Each end of an indexer's cam shaft runs in a bearing whose holder also sets the mesh: it must shift the shaft 0.4 mm horizontally either way and then lock. Distances are from the cam's middle, outwards. The housing has a 56 mm bore whose axis lies 1 mm below the shaft's, and a seat face at 51.5 in a recess 77 mm across, with four M5 threads on a 66 mm circle at 45°. A ground shim, nominally 0.6 mm, goes on that face. The bearing's outer ring is 47 mm across, and its back face stands at 53; the bearing starts at 41. Outside it comes a 25 x 37 x 5 lip seal. A locknut on the shaft ends at 39. Nothing may stand out past the housing wall at 62. The belt loads the bearing with about 5,400 N, and the cam pushes outwards with up to 1,780 N. Oil must stay in. Make 1,200 a year.

Turning an off-centre bore does both jobs. The bearing and seal seats are bored 1 mm off the spigot's axis, so turning the holder 25° moves the shaft 1 x sin 25° = 0.42 mm sideways and drops it only 0.09 mm. Four curved slots, 5.5 mm wide and 50° long, allow that turn, and the screws clamp it. Two 4 mm holes in the hub take a face spanner.

The holder is turned from ductile iron bar, then chucked 1 mm off centre, to the same side from each end, for the bearing seat and the seal seat. Iron this tough suits the thin side of the spigot, where only 2 mm remains between the O-ring groove and the bearing seat.

The bearing ring backs onto a 3 mm shoulder that carries the cam's thrust into the flange. The spigot starts at 40, 1 mm clear of the locknut, and the hub ends at 61.5, inside the wall.

The part in build123d (millimetres):

```python
"""Eccentric holder: z runs outwards from the cam's middle along the spigot's axis, and x points up."""

from math import cos, radians, sin
from build123d import *

CLEARANCE = {4: 4.5, 5: 5.5, 6: 6.6, 8: 9}
GROOVE_W = 3
GROOVE_DEPTH = 1.5
SHIM = 0.6  # ground to suit each unit, from 0.2 to 1.1
SLIP, LEAD_IN = 0.03, 0.8  # play of a spigot in its bore; chamfer of that bore
INPUT_BEARING, LOWER_BEARING, UPPER_BEARING = (30, 47, 12), (45, 68, 15), (65, 90, 17)  # ISO 355 32906, 32909, 32913
CUP_SHOULDER = 3
INPUT_SEAL = (25, 37, 5)
RECESS_X = 51.5
BEARING_X = 41
CUP_X = BEARING_X + INPUT_BEARING[2]
ECCENTRIC, HOLDER_D, HOLDER_FLANGE_D, HOLDER_HUB_D, HOLDER_BORE = 1, 56, 76, 55, 32
HOLDER_X, HOLDER_RING_X, HOLDER_WEB_X, HOLDER_FLANGE_X, HOLDER_FACE_X = 40, 42.5, 55, 56, 61.5
HOLDER_PCD, SLOT_ARC, PIN_PCD, PIN_HOLE = 66, 50, 47, 4
RING_PCD = 130
COVER_PCD = 63
DOWN = (Align.CENTER, Align.CENTER, Align.MAX)


def circle_of(d, count, start=0):
    """Evenly spaced (x, y) on a pitch circle."""
    angles = [radians(start + 360 * k / count) for k in range(count)]
    return [(d / 2 * cos(a), d / 2 * sin(a)) for a in angles]


HOLDER_SCREWS, COVER_SCREWS = (circle_of(d, 4, 45) for d in (HOLDER_PCD, COVER_PCD))
JACK_HOLES, PIN_HOLES = (circle_of(d, 2, 90) for d in (RING_PCD, PIN_PCD))


def ring_groove(d, z, inside=False):
    root = round(d) + (2 if inside else -2) * GROOVE_DEPTH
    return [(d, z - GROOVE_W / 2), (root, z - GROOVE_W / 2), (root, z + GROOVE_W / 2), (d, z + GROOVE_W / 2)]


INPUT_RELIEF, LOWER_RELIEF, UPPER_RELIEF = (b[1] - 2 * CUP_SHOULDER for b in (INPUT_BEARING, LOWER_BEARING, UPPER_BEARING))
HOLDER_OUTSIDE = [
    (HOLDER_D - SLIP, HOLDER_X, 0.3), *ring_groove(HOLDER_D - SLIP, HOLDER_RING_X), (HOLDER_D - SLIP, RECESS_X + SHIM),
    (HOLDER_FLANGE_D, RECESS_X + SHIM, 0.3), (HOLDER_FLANGE_D, HOLDER_FLANGE_X, 0.3), (HOLDER_HUB_D, HOLDER_FLANGE_X), (HOLDER_HUB_D, HOLDER_FACE_X, 0.5)]


def outline(outside, inside=()):
    """The closed half section (radius, z) of a turned piece, with its chamfers cut."""
    rows = [*outside, *reversed(inside or [(0, outside[0][1]), (0, outside[-1][1])])]
    points = [Vector(row[0] / 2, row[1]) for row in rows]
    path = []
    for k, (row, point) in enumerate(zip(rows, points)):
        neighbours = points[k - 1], points[(k + 1) % len(points)]
        path += [point + (p - point).normalized() * row[2] for p in neighbours] if len(row) > 2 else [point]
    return [(p.X, p.Y) for p in path]


def half_section(outside, inside=()):
    with BuildSketch(Plane.XZ) as sketch:
        Polygon(*outline(outside, inside), align=None)
    return sketch.sketch


def sink(d, depth):
    Cylinder(d / 2, depth, align=DOWN, mode=Mode.SUBTRACT)


def bored(d, depth):
    CounterSinkHole(d / 2, d / 2 + LEAD_IN, depth, 90)


def on(plane, points):
    return [Location(plane) * Pos(*point) for point in points]


def top(z):
    return Plane.XY.offset(z)


def under(z):
    return Plane((0, 0, z), x_dir=(1, 0, 0), z_dir=(0, 0, -1))


with BuildPart() as holder:
    revolve(half_section(HOLDER_OUTSIDE), Axis.Z)
    with Locations(on(under(HOLDER_X), [(ECCENTRIC, 0)])):
        bored(INPUT_BEARING[1], CUP_X - HOLDER_X)
        CounterBoreHole(HOLDER_BORE / 2, INPUT_RELIEF / 2, HOLDER_WEB_X - HOLDER_X)
    with Locations((ECCENTRIC, 0, HOLDER_FACE_X)):
        bored(*INPUT_SEAL[1:])
    with Locations(on(top(HOLDER_FACE_X), PIN_HOLES)):
        sink(PIN_HOLE, PIN_HOLE)
    with BuildSketch(top(HOLDER_FLANGE_X)):
        with BuildLine(mode=Mode.PRIVATE):
            slot = CenterArc((0, 0), HOLDER_PCD / 2, 45 - SLOT_ARC / 2, SLOT_ARC)
        with PolarLocations(0, len(HOLDER_SCREWS)):
            SlotArc(slot, CLEARANCE[5])
    extrude(amount=RECESS_X - HOLDER_FLANGE_X, mode=Mode.SUBTRACT)

result = holder.part
```
